At the outer side of an exoskeleton's ankle a lever swings between the two ears of a fork. This axle joins them, turns with the lever and drives an encoder. Datum: the fork's outer face; z points outward.

- Fork: 22 mm thick, with a flanged bearing F688 (8 x 16 x 5) in each face. The flanges stand 1.1 mm proud.
- Lever: 8 mm thick, bore 8, centred at z = -11. An M4 set screw in it must keep the axle from turning.
- Encoder disc: bore 8, at z = 5 to 12. Its case leaves room to z = 14.5.
- Load from the lever: 0.61 kN across the axle, at every stride.
- Swing: 20 degrees one way, 30 the other.
- It must come out for service. Dry use, 24 a year.

Bearings, lever and encoder disc all have 8 mm bores, so the axle is one plain 8 mm diameter, turned from stainless steel 303. With the lever's load taken at the middle of the 19.2 mm between bearings, it bends under 0.61 kN x 19.2 mm / 4 = 2.9 N m, or about 63 MPa at the set screw's flat.

A head, 10 mm across and 1.5 mm thick, bears on the inner bearing's ring. It is small enough to miss the outer ring, which stands still. At the other end a 7 mm groove takes a retaining clip, so the axle comes out without a press. The groove starts 0.3 mm beyond the bearing to leave room for a shim, which keeps the clip off the outer ring. It is 0.15 mm wider than the clip, so assembly can't preload the bearings.

A flat 0.5 mm deep and 6 mm long sits under the lever's set screw, which then can't slip or raise a burr in the bore. The end at z = 13 passes right through the encoder disc and stays 1.5 mm inside the case.

The part in build123d (millimetres):

```python
"""Encoder axle."""

from functools import cache
from build123d import *

FORK_T = 22
AXLE_D, AXLE_HEAD, AXLE_FLAT, AXLE_FLAT_L = 8, (10, 1.5), 0.5, 6
BEARING_FLANGE = (18, 1.1)
CLIP_GROOVE, CLIP_T = 7, 0.9  # DIN 6799
SHIM_T = 0.3
AXLE_PLAY = 0.15
ENCODER_AXLE_END = 13
CUT = Mode.SUBTRACT


def turned(profile):
    """The half section (r, z) of a round piece."""
    with BuildSketch(Plane.XZ) as section:
        Polygon(*profile, align=None)
    return section.sketch


LEAD_IN = 0.5


def axle_profile(end):
    """z = 0 is the fork's outer face; the head bears on the inner bearing, the clip on the outer."""
    r, head, clip = AXLE_D / 2, -FORK_T - BEARING_FLANGE[1], BEARING_FLANGE[1] + SHIM_T
    return [(0, head - AXLE_HEAD[1]), (AXLE_HEAD[0] / 2, head - AXLE_HEAD[1]), (AXLE_HEAD[0] / 2, head), (r, head), (r, clip), (CLIP_GROOVE / 2, clip),
            (CLIP_GROOVE / 2, clip + CLIP_T + AXLE_PLAY), (r, clip + CLIP_T + AXLE_PLAY), (r, end - LEAD_IN), (r - LEAD_IN, end), (0, end)]


def axle(end):
    with BuildPart() as pin:
        revolve(turned(axle_profile(end)), Axis.Z)
        with Locations((AXLE_FLAT - AXLE_D / 2, 0, -FORK_T / 2)):
            Box(2, AXLE_D, AXLE_FLAT_L, align=(Align.MAX, Align.CENTER, Align.CENTER), mode=CUT)
    return pin.part


@cache
def make_encoder_axle():
    return axle(ENCODER_AXLE_END)


result = make_encoder_axle()
```
